- Covers an open cable tray on a robot gantry's deck against spatter, dust and dropped tools.
- The tray is 200 mm wide outside and 2,284 mm long, with 2 mm walls. The lid rests on the walls' top edges.
- Railing posts stand 7.5 mm from one side of the tray and must not keep the lid from being lifted off.
- Cable openings in the sides have rubber edging, which begins 26 mm below the top edges.
- On one of a gantry's two trays, a torch hose loops out of such an opening and crosses about 110 mm above the lid.
- One technician lifts it off without tools, and it must not slide off sideways.
- 120 a year.

To lift off freely yet stay in place, the lid is a shallow channel with lips over both sides of the tray. The lips reach 18 mm below the tray's edges. That stops it sliding sideways and leaves 8 mm to the rubber edging. Under the torch hose, 110 mm is ample to raise the lips clear of the tray; that lid is then drawn out lengthwise.

The width comes from the bends. Sheet of 2 mm folded to a 3 mm inside radius needs 207 mm between the lips to leave 201 mm of flat. The 200 mm tray then bears on the flat and not on the curves. Outside this makes 211 mm, which clears the railing posts by 2 mm when the lid is centred.

DC01 folds easily and resists spatter. The unfolded sheet is about 244 mm wide, so the lid weighs 244 × 2,284 × 2 × 7.85 × 10⁻⁶ = 8.7 kg, a load for one person. It has no screws; its weight holds it down.

The part in build123d (millimetres):

```python
"""Tray lid, drawn upside down: its lips point up."""

from build123d import *

LID_LIP = 20
TRAY_W = 200
TRAY_T = 2
TRAY_L = 2284
TRAY_LID_W = TRAY_W + 2 * TRAY_T + 7


def folded(width, height, t, length):
    """A folded channel: its web lies on z = 0, x runs across it and y along it."""
    with BuildSketch(Plane.XZ, mode=Mode.PRIVATE) as shape:
        with Locations((0, height)):
            RectangleRounded(width, 2 * height, 2 * t + 1)
            RectangleRounded(width - 2 * t, 2 * (height - t), t + 1, mode=Mode.SUBTRACT)
            Rectangle(2 * width, 2 * height, align=(Align.CENTER, Align.MIN), mode=Mode.SUBTRACT)
    extrude(shape.sketch, -length)


with BuildPart() as lid:
    folded(TRAY_LID_W, LID_LIP, TRAY_T, TRAY_L)

result = lid.part
```
